- Guides one end of a magnetic piston in its tube and keeps metal from touching metal.
- Datum: the piston's axis. The tube's bore is 25 mm, smooth stainless steel.
- It sits in a closed groove 22.5 mm in diameter and 4.2 mm wide; the piston's rim beside it is 24.5 mm.
- The piston weighs 0.19 kg. Magnets outside the tube also pull it sideways, and harder as it leaves the centre, so the radial play should stay under 0.1 mm.
- 400 mm/s, lightly greased, 0 to 50 °C.
- 6,000 a year.

The groove is closed on both sides, so the band has to open over a 24.5 mm rim. I split it with a 2 mm gap and make it of acetal, which springs back and slides well on greased steel.

It is 24.9 mm outside, which leaves 0.05 mm of radial play in the tube. The inside is 22.5 mm, to sit on the groove's floor, so the wall is 1.2 mm. At 4 mm wide it has 0.2 mm of side play. From 20 to 50 °C the band grows about 0.24 mm round its length, and the gap takes that up instead of the tube.

Both diameters are turned in one chucking, because an uneven wall would push the piston off centre. The gap is milled last.

The part in build123d (millimetres):

```python
"""Piston wear ring. A split band that springs into its groove."""

from build123d import *

BORE = 25
BAND_SEAT_D = 22.5
BAND_D, BAND_W, BAND_SPLIT = BORE - 0.1, 4, 2

with BuildPart() as band:
    with BuildSketch():
        Circle(BAND_D / 2)
        Circle(BAND_SEAT_D / 2, mode=Mode.SUBTRACT)
        Rectangle(BAND_D, BAND_SPLIT, align=(Align.MIN, Align.CENTER), mode=Mode.SUBTRACT)
    extrude(amount=BAND_W / 2, both=True)

result = band.part
```
